- Right half of the frame of a 175 g walking plush toy, split on its middle plane (x = 0). The works are loaded into this half as it lies flat; then the left half goes on.
- Places as (y aft, z above floor), mm. Crankshaft ⌀2: (-27, 60). Fixed shafts ⌀2 × 33.4: gears at (-5.3, 65.8), (2.0, 55.4), (14.3, 57.6), neck at (-28, 79).
- Leg rods: ⌀3 at (-27, 45), ⌀4 at (38, 45). Legs' inner faces: x = 20.2.
- Motor 20 × 15 × 25, axis fore and aft at z = 57.6, front face at y = 26.5.
- Two AA cells side by side, axes at z = 29.3, loaded from below; underside at z = 22.
- Tail pivot, ⌀3 journal, upright at y = 48, through a deck with its top at z = 69.2.
- Bellows ⌀19.5 at y = 21, under a roof at z = 90.2.
- Neck lever, hub ⌀6.4 × 20 on the neck's shaft: it nods the head by 12 degrees and squeezes the bellows.
- Slide switch 11 × 6 × 5 at y = 38, knob down through the floor. Battery door under the cells: M2 screw at y = -29.4, into a square nut 4 × 4 × 1.2 held in the frame.
- Spring contacts, 6 wide, clip over the end walls of the cell bay. Body shells are screwed on at (-7, 51) and (24, 63), seated 25 from the split.
- 50 N sideways on a sole; 90 N pull on the head; greased; indoors.
- 300,000 a year.

This half has to hold loose shafts upright while gears are dropped over them, so it gets deep seats. Their ⌀2.05 holes run out to x = 18.8, beyond the side plate, in bosses on the outside. A gear shaft then stands about 4 mm deep, and its free end leans by less than 0.45 mm when the left half comes down, whose lead-ins catch it up to 0.9 mm off.

At 300,000 a year it is moulded, in ABS. A 1.1 mm side plate carries 1.3 mm walls that all run toward the split with 0.6 degrees of draft. Motor cradle, cell bay, deck and bellows roof are all such walls, so a two-plate mould without slides makes them.

The leg rods pass through bosses that reach x = 20, which gives each just over 4 mm of bearing between its lead-ins. Ribs beside the crank and under the front rod end 0.4 mm short of the foreleg, which leans on them under a side load.

Four ⌀4.6 spigots stand 1 mm past the split and take the screws; three of them locate the left half. The fourth is beside the neck's shaft, where a pull on the head would part the halves.

CAD program (CadQuery, mm):

```python
"""Right chassis. The program's x is the brief's y (aft), its y the brief's z (up), and its z the brief's x (across).
The half is drawn at +z, and mirrored at the end to its place at -z."""

import math
import cadquery as cq

FLOOR = 22  # underside of the chassis
TAIL_Y = 48
HIP_Z, FORE_Y, WHEELBASE = 45, -27, 65
HIND_Y = FORE_Y + WHEELBASE
DRAFT = 0.6
SEAT_D = 2.05
RUN_D = 2.2
PLAY, SHAFT_POINT, LEAD_IN = 0.2, 0.3, 0.5
PILOT_D = 1.8
BOSS_D, WELL_D, WELL_FLOOR, SPIGOT = 4.6, 5, 2.2, 1


def toward(start, length, angle):
    return start[0] + length * math.cos(math.radians(angle)), start[1] + length * math.sin(math.radians(angle))


def turned(point, angle, origin=(0, 0)):
    return toward(origin, math.hypot(*point), math.degrees(math.atan2(point[1], point[0])) + angle)


def heading(start, end):
    return math.degrees(math.atan2(end[1] - start[1], end[0] - start[0]))


MODULE = 0.5
PINION_TEETH = 10
WHEEL_TEETH = 40
CRANK_TEETH = 50
SPREAD = 0.2
GUIDE_DROP = 15
CRANK = (FORE_Y, HIP_Z + GUIDE_DROP)
SLIDER_WAY, MIDDLE_WAY, CROWN_WAY = 15, -55, 10  # from each shaft to the next
SLIDER = toward(CRANK, MODULE * (CRANK_TEETH + WHEEL_TEETH) / 2, SLIDER_WAY)
MIDDLE = toward(SLIDER, MODULE * (WHEEL_TEETH + PINION_TEETH) / 2 + SPREAD, MIDDLE_WAY)
CROWN = toward(MIDDLE, MODULE * (WHEEL_TEETH + PINION_TEETH) / 2, CROWN_WAY)
NECK_PIN = (-28, 79)
HUB_FROM = -14.4  # the brief's x of the gears' ends
CAN_FLATS = 15
CAN_LONG = 25
NOSE_BOSS = (6, 1.6)
TAIL_BOSS = (10, 2)
MOTOR_Y = 26.5
MOTOR_END = MOTOR_Y + CAN_LONG
INNER, PLATE, RIB = 15, 1.1, 1.3
OUTER = INNER + PLATE
CELL_X, CELL_Z = 7.4, FLOOR + 7.3
BAY_FRONT, BAY_REAR, BAY_TOP, BEAD_D = -26.1, 28.1, 36.5, 1.8
FRONT, REAR, HEEL, DECK = -32.7, MOTOR_END + RIB, 46.5, 69.2
TOWER_FRONT, TOWER_REAR, TOWER_TOP, BROW_R = 3.2, 32.5, 91.5, 15.2
NECK_SCREW, NECK_LUG_R = (-35, 75.7), 3.8  # it ties the halves beside the neck's pin, against a side load on the head
CHASSIS_SCREWS = [(-14, 44.5), (20, 44), (35.5, 83), NECK_SCREW]
WINDOWS = [((8, 72), (26, 87)), ((43, 46), (50, 66)), ((32, 31), (47, 40.5)), ((-7, 40), (13, 47))]  # the first two let out the bark and the motor's heat
CEILING_BARS, CEILING_BAR = 3, 10
SHELL_POSTS, POST_X = [(-7, 51), (24, 63)], 24
SWITCH_Y = 38
SWITCH_BODY = (11, 6, 5)
KNOB = 3
SWITCH_TRAVEL = 3
DOOR_SCREW_Y = -29.4
DOOR_END = 30.6
TONGUE_HALF = 4
TONGUE_THICK = 1.8
DOOR_BOSS_D = 6.4
DOOR_BOSS = 2.2
NUT_FLATS = 4
NUT_HIGH = 1.2
NUT_PLAY = 0.1
NUT_Z = FLOOR + DOOR_BOSS + RIB
CONTACT_WIDE = 6
POLE_GUARD = 1.3  # a rib beside each plus contact keeps a reversed cell off it
CLIP_FROM, CLIP_TO = (CELL_X + way * (CONTACT_WIDE / 2 + PLAY) for way in (-1, 1))  # a clip sits between a divider on the bead and a rib behind the wall
DIVIDER_THICK, DIVIDER_HIGH = 1.1, 2.2
ROD_D, HIP_ROD_D, ROD_BOSS_WALL = 3, 4, 1.5
LEG_X = 20.2
THRUST_HALF, THRUST_DROP = 9.5, 7  # ribs that a foreleg leans on, beside the crank and under the guide rod
SEAT_BOSS_D, SEAT_FLOOR = 4.2, 18.8  # the gear shafts stand deep in the right half, and so within 0.45 of upright when the left goes on
TAIL_JOURNAL_D = 3
NOD, LEVER_HUB, LEVER_HUB_D = 12, 10, 6.4
PADDLE_Z = 72.5
PADDLE_THICK = 1.4
PADDLE_TO = 30
FOOT_THICK = 1.8
FOOT_HALF = 10.5
SEAT_Z, ROOF_Z = PADDLE_Z + PADDLE_THICK, TOWER_TOP - RIB
BELLOWS_Y = 21
BELLOWS_WALL = 0.3
BELLOWS_NECK = 2
REED_D = 8
REED_FLANGE_D = 10
REED_FLANGE = 0.6
REED_BORE = 2.5
REED_Z = ROOF_Z + BELLOWS_NECK


def group(solids):
    """Solids to be joined or cut together."""
    return cq.Workplane("XY").newObject(solids)


def post(place, d, start, end, draft=DRAFT):
    """A round boss that tapers from start to end; a hole, if it is subtracted."""
    length = abs(end - start)
    base, way = cq.Vector(*place, start), cq.Vector(0, 0, 1 if end > start else -1)
    if not draft:
        return cq.Solid.makeCylinder(d / 2, length, base, way)
    taper = length * math.tan(math.radians(draft))
    return cq.Solid.makeCone(d / 2, d / 2 - taper, length, base, way)


def funnel(place, d, mouth, way, deep=LEAD_IN):
    """The lead-in of a hole of diameter d that runs that way from its mouth."""
    return post(place, d + 2 * deep, mouth, mouth + way * (deep + 0.1), 45)


def rib(corners, start, end, draft=DRAFT):
    """A wall with that outline at start, tapering toward end. Two corners give a rectangle."""
    if len(corners) == 2:
        (a, b), (c, d) = corners
        corners = [(a, b), (c, b), (c, d), (a, d)]
    outline = cq.Wire.makePolygon([cq.Vector(x, y, 0) for x, y in corners], close=True)
    taper = abs(end - start) * math.tan(math.radians(draft))
    top = outline.offset2D(-taper, "intersection")[0] if draft else outline
    return cq.Solid.makeLoft([outline.moved(cq.Location((0, 0, start))), top.moved(cq.Location((0, 0, end)))], True)


def rod(start, end, d):
    way = cq.Vector(*end) - cq.Vector(*start)
    return cq.Solid.makeCylinder(d / 2, way.Length, cq.Vector(*start), way)


def bar(start, end, thick):
    """The corners of a straight wall."""
    way = heading(start, end)
    return [toward(point, thick / 2, way + turn) for point, turn in ((start, -90), (end, -90), (end, 90), (start, 90))]


def hull(workplane, *circles):
    """The outline round two circles (centre, radius)."""
    (a, p), (b, q) = circles
    way, spread = heading(a, b), math.degrees(math.acos((p - q) / math.dist(a, b)))
    return (
        workplane.moveTo(*toward(a, p, way + spread))
        .threePointArc(toward(a, p, way + 180), toward(a, p, way - spread))
        .lineTo(*toward(b, q, way - spread))
        .threePointArc(toward(b, q, way), toward(b, q, way + spread))
        .close()
    )


BROW_FROM, BROW_TO = 114, 214  # the wall round the crank gear
BROW = [toward(CRANK, BROW_R, angle) for angle in (BROW_FROM, 180, BROW_TO)]
FRONT_WALL = [toward(CRANK, BROW_R - 0.05, BROW_TO - 2), (FRONT, 42), (FRONT, FLOOR), (FRONT + RIB, FLOOR), (FRONT + RIB, 42.4), toward(CRANK, BROW_R - RIB + 0.05, BROW_TO - 2)]
REAR_WALL = [(BAY_REAR, FLOOR), (HEEL, FLOOR), (REAR, 40), (REAR, DECK), (MOTOR_Y - RIB, DECK), (MOTOR_Y - RIB, DECK - RIB), (MOTOR_END, DECK - RIB), (MOTOR_END, 40.3), (HEEL - 0.8, FLOOR + RIB), (BAY_REAR, FLOOR + RIB)]
CHASSIS_OUTLINE = [(FRONT, 42), (FRONT, FLOOR), (HEEL, FLOOR), (REAR, 40), (REAR, DECK), (TOWER_REAR, DECK), (TOWER_REAR, 78), (39.8, 79.5), (39.8, 86.5), (TOWER_REAR, 88), (TOWER_REAR, TOWER_TOP), (TOWER_FRONT, TOWER_TOP), (-3.5, 84), (-28, 83), (-31.6, 82), (-33.4, 76.5)]
SWITCH_Z = FLOOR + RIB
RODS = {(FORE_Y, HIP_Z): ROD_D, (HIND_Y, HIP_Z): HIP_ROD_D}
SHAFTS = [CROWN, MIDDLE, SLIDER, NECK_PIN]
NUT_BLOCK_TOP = NUT_Z + 3.7
BEADS = {-1: BAY_FRONT - BEAD_D / 2 - 0.01, 1: BAY_REAR + BEAD_D / 2 + 0.01}  # each carries a clip


def chassis_wells():
    """What is hollowed from outside: the screws' wells, the block beside the door's nut, and a window in line with each divider."""
    wells = [post(place, WELL_D + 0.3, OUTER, 2 * WELL_FLOOR) for place in CHASSIS_SCREWS]
    beside_nut = rib([(FRONT + RIB, NUT_Z - 0.1), (BAY_FRONT - RIB, NUT_BLOCK_TOP - RIB + 0.1)], OUTER, NUT_FLATS / 2 + RIB)
    windows = [rib([(y - 1.2, BAY_TOP + 0.45), (y + 1.2, BAY_TOP + DIVIDER_HIGH + 0.6)], OUTER, CLIP_FROM) for y in BEADS.values()]
    return [*wells, beside_nut, *windows]


def chassis_seats():
    """What is hollowed from inside, beyond the side plate's face: lead-ins, and the right half's deep seats."""
    lead_ins = [funnel(place, d, INNER, 1) for place, d in ((CRANK, RUN_D), *[(place, d + 0.1) for place, d in RODS.items()])]
    return lead_ins + [post(place, SEAT_D, INNER, SEAT_FLOOR, 0) for place in SHAFTS]


def side_plate():
    plate = (
        cq.Workplane("XY", origin=(0, 0, INNER))
        .moveTo(*BROW[0])
        .threePointArc(BROW[1], BROW[2])
        .polyline(CHASSIS_OUTLINE, includeCurrent=True)
        .close()
        .extrude(PLATE)
    )
    lug = hull(cq.Workplane("XY", origin=(0, 0, INNER)), (NECK_PIN, LEVER_HUB_D / 2 + PLAY), (NECK_SCREW, NECK_LUG_R))
    plate = plate.union(lug.extrude(PLATE))
    for (y0, z0), (y1, z1) in WINDOWS:
        window = cq.Workplane("XY", origin=((y0 + y1) / 2, (z0 + z1) / 2, INNER)).rect(y1 - y0, z1 - z0).extrude(PLATE)
        plate = plate.cut(window.edges("|Z").fillet(2.5))
    return plate


def brow():
    taper = INNER * math.tan(math.radians(DRAFT))
    return (
        cq.Workplane("XZ")
        .polyline([(BROW_R - RIB + taper, 0), (BROW_R - taper, 0), (BROW_R, INNER), (BROW_R - RIB, INNER)])
        .close()
        .revolve(BROW_TO - BROW_FROM, (0, 0, 0), (0, 1, 0))
        .rotate((0, 0, 0), (0, 0, 1), BROW_FROM)
        .translate((*CRANK, 0))
    )


def chassis():
    """One half, on the +z side of the parting."""
    motor_z, switch_long, switch_wide, switch_high = CROWN[1], *SWITCH_BODY
    switch_front, switch_rear = SWITCH_Y - switch_wide / 2, SWITCH_Y + switch_wide / 2
    bar_pitch = (BAY_REAR - BAY_FRONT - 8 - CEILING_BAR) / (CEILING_BARS - 1)
    ceiling = [BAY_FRONT + 4 + k * bar_pitch for k in range(CEILING_BARS)]
    hook_y, hook_z = BELLOWS_Y - REED_FLANGE_D / 2 - PLAY, REED_Z + REED_FLANGE
    hook_tip = BELLOWS_Y - REED_BORE / 2 - 0.3
    walls = [
        FRONT_WALL,
        REAR_WALL,
        [(FRONT + 0.5, NUT_Z - RIB - 0.2), (BAY_FRONT - 0.5, NUT_BLOCK_TOP)],  # round the door's nut
        [(BAY_FRONT - RIB, FLOOR), (BAY_FRONT, BAY_TOP)],
        [(BAY_REAR, FLOOR), (BAY_REAR + RIB, BAY_TOP)],
        *[[(y, BAY_TOP + 0.2), (y + CEILING_BAR, BAY_TOP + 0.2 + RIB)] for y in ceiling],  # the bay's ceiling
        [(switch_front - RIB, FLOOR + 0.5), (switch_front, SWITCH_Z + switch_high)],
        [(switch_rear, FLOOR + 0.5), (switch_rear + RIB, SWITCH_Z + switch_high)],
        [(MOTOR_Y - RIB, motor_z - CAN_FLATS / 2 - RIB), (MOTOR_Y, DECK - 0.5)],  # motor's front cradle; the neck lever rests on the deck over it
        [(MOTOR_Y - 0.5, motor_z - CAN_FLATS / 2 - RIB), (MOTOR_Y + 8, motor_z - CAN_FLATS / 2)],
        [(TOWER_REAR - RIB, motor_z + CAN_FLATS / 2), (TOWER_REAR, TOWER_TOP)],  # it holds the can down, and is the back of the bellows' tower
        [(TOWER_FRONT, ROOF_Z), (TOWER_REAR - 0.5, TOWER_TOP)],  # the tower's roof
        [(hook_y - RIB, TOWER_TOP - 0.5), (hook_y, TOWER_TOP - 0.5), (hook_y, hook_z), (hook_tip, hook_z), (hook_tip, hook_z + RIB), (hook_y - RIB, hook_z + RIB)],  # it holds the reed in
    ]
    foot = [turned((y - NECK_PIN[0], SEAT_Z - NECK_PIN[1] + RIB / 2), NOD + 1, NECK_PIN) for y in (PADDLE_TO - FOOT_THICK - 0.3, TOWER_REAR - 0.3)]
    short_walls = [  # and the z at which each ends
        *[([(y - way * 0.3, BAY_TOP - 2.8), (y + way * 2.2, BAY_TOP - 1.5)], CLIP_TO) for way, y in BEADS.items()],
        ([(BAY_FRONT + POLE_GUARD, CELL_Z - 4), (BAY_FRONT - 0.5, CELL_Z + 4)], CELL_X + CONTACT_WIDE / 2 + 0.5),
        ([(switch_front - 0.5, SWITCH_Z + 1.8), (switch_rear + 0.5, SWITCH_Z + 1.8 + RIB)], switch_long / 2 + 0.1),
        ([(switch_front - RIB, SWITCH_Z + switch_high), (switch_rear + RIB, SWITCH_Z + switch_high + RIB)], switch_long / 2 - 1.3),
        (bar(*foot, RIB), FOOT_HALF - 2.5),  # ends the nod
        (bar(NECK_PIN, NECK_SCREW, 3), LEVER_HUB + 2 * PLAY),  # these two carry the neck's boss
        ([(-28, 80), (-2.6, 82), (5.2, ROOF_Z + 0.5), (3.5, ROOF_Z + 0.5), (-3.2, 83.3), (-28, 81.3)], LEVER_HUB + 2 * PLAY),
    ]
    gear_end = -HUB_FROM + 0.1
    bosses = [(MIDDLE, BOSS_D, gear_end), (CROWN, BOSS_D, gear_end), (SLIDER, BOSS_D, -HUB_FROM), (NECK_PIN, LEVER_HUB_D, LEVER_HUB + PLAY)]
    dividers = [rib([(y - DIVIDER_THICK / 2, BAY_TOP), (y + DIVIDER_THICK / 2, BAY_TOP + DIVIDER_HIGH)], CLIP_FROM, 0) for y in BEADS.values()]
    pocket = (NUT_FLATS + NUT_PLAY) / 2
    thrust_ribs = [bar((FORE_Y - THRUST_HALF, CRANK[1]), (FORE_Y + THRUST_HALF, CRANK[1]), RIB), bar((FORE_Y, HIP_Z), (FORE_Y, HIP_Z - THRUST_DROP), RIB)]
    notches = [
        rod((MOTOR_Y - 2, motor_z, 0), (MOTOR_Y + 1, motor_z, 0), NOSE_BOSS[0] + 0.1),
        rod((MOTOR_END - 1, motor_z, 0), (REAR + 1, motor_z, 0), TAIL_BOSS[0] + 0.1),
        rod((TAIL_Y, DECK - 2, 0), (TAIL_Y, DECK + 1, 0), TAIL_JOURNAL_D + PLAY),
        rod((BELLOWS_Y, ROOF_Z - 1, 0), (BELLOWS_Y, TOWER_TOP + 0.5, 0), REED_D + 2 * BELLOWS_WALL + 0.1),
        rod((DOOR_SCREW_Y, FLOOR, 0), (DOOR_SCREW_Y, NUT_Z + 5, 0), 2.3),
        rib([(FRONT - 1, FLOOR - 1), (BAY_FRONT + 1, FLOOR + DOOR_BOSS)], 0, DOOR_BOSS_D / 2 + PLAY, 0),
        rib([(SWITCH_Y - KNOB / 2 - 0.3, FLOOR - 1), (SWITCH_Y + KNOB / 2 + 0.3, SWITCH_Z + 1)], 0, (KNOB + SWITCH_TRAVEL) / 2 + 0.3),
        rib([(DOOR_SCREW_Y - pocket, NUT_Z), (DOOR_SCREW_Y + pocket, NUT_Z + NUT_HIGH + NUT_PLAY)], 0, pocket, 0),
        rib([(BAY_REAR - 1, FLOOR - 1), (DOOR_END + 0.1, SWITCH_Z + TONGUE_THICK + 0.5)], 0, TONGUE_HALF + PLAY, 0),
    ]
    return (
        side_plate()
        .union(brow())
        .union(group([rib(wall, INNER, 0) for wall in walls]))
        .union(group([rib(wall, INNER, end) for wall, end in short_walls]))
        .union(group([post((y, BAY_TOP), BEAD_D, INNER, 0) for y in BEADS.values()]))  # the contacts snap over these
        .union(group(dividers))
        .union(group([post(place, d, INNER, end) for place, d, end in bosses]))
        .union(group([post(place, d + 2 * ROD_BOSS_WALL, OUTER, LEG_X - PLAY) for place, d in RODS.items()]))
        .union(group([post(CRANK, BOSS_D, OUTER, LEG_X - 2 * PLAY)]))
        .union(group([rib(wall, OUTER, LEG_X - 2 * PLAY) for wall in thrust_ribs]))
        .union(group([post(place, BOSS_D, OUTER, POST_X + SPIGOT) for place in SHELL_POSTS]))
        .union(group([rib([(-12, FLOOR), (24, FLOOR + RIB)], OUTER, LEG_X)]))  # the belly's fur is glued to this flange
        .union(group([post(place, WELL_D + 2.3, INNER, 0) for place in CHASSIS_SCREWS]))
        .cut(group(chassis_wells()))
        .union(group([post(place, SEAT_BOSS_D, OUTER, SEAT_FLOOR + 1) for place in SHAFTS]))
        .cut(group([funnel(place, SEAT_D, end, 1, SHAFT_POINT) for place, _, end in bosses]))
        .union(group([post(place, BOSS_D, 0, SHAFT_POINT - SPIGOT, 0) for place in CHASSIS_SCREWS]))
        .union(group([post(place, BOSS_D, SHAFT_POINT - SPIGOT, -SPIGOT, 45) for place in CHASSIS_SCREWS]))
        .cut(group([post(place, PILOT_D + 0.05, -SPIGOT, 2 * WELL_FLOOR) for place in CHASSIS_SCREWS]))
        .cut(group([post(place, SEAT_D, INNER, 0, -DRAFT) for place, *_ in bosses]))
        .cut(group([post(place, d, INNER, LEG_X, -DRAFT) for place, d in ((CRANK, RUN_D - 0.05), *[(place, d + 0.1) for place, d in RODS.items()])]))
        .cut(group([funnel(place, d + 0.1, LEG_X - PLAY, -1, SHAFT_POINT) for place, d in RODS.items()]))
        .cut(group(chassis_seats()))
        .cut(group([post(place, PILOT_D + 0.1, POST_X + SPIGOT, OUTER) for place in SHELL_POSTS]))
        .cut(group(notches))
    )


result = chassis().mirror("XY")
```
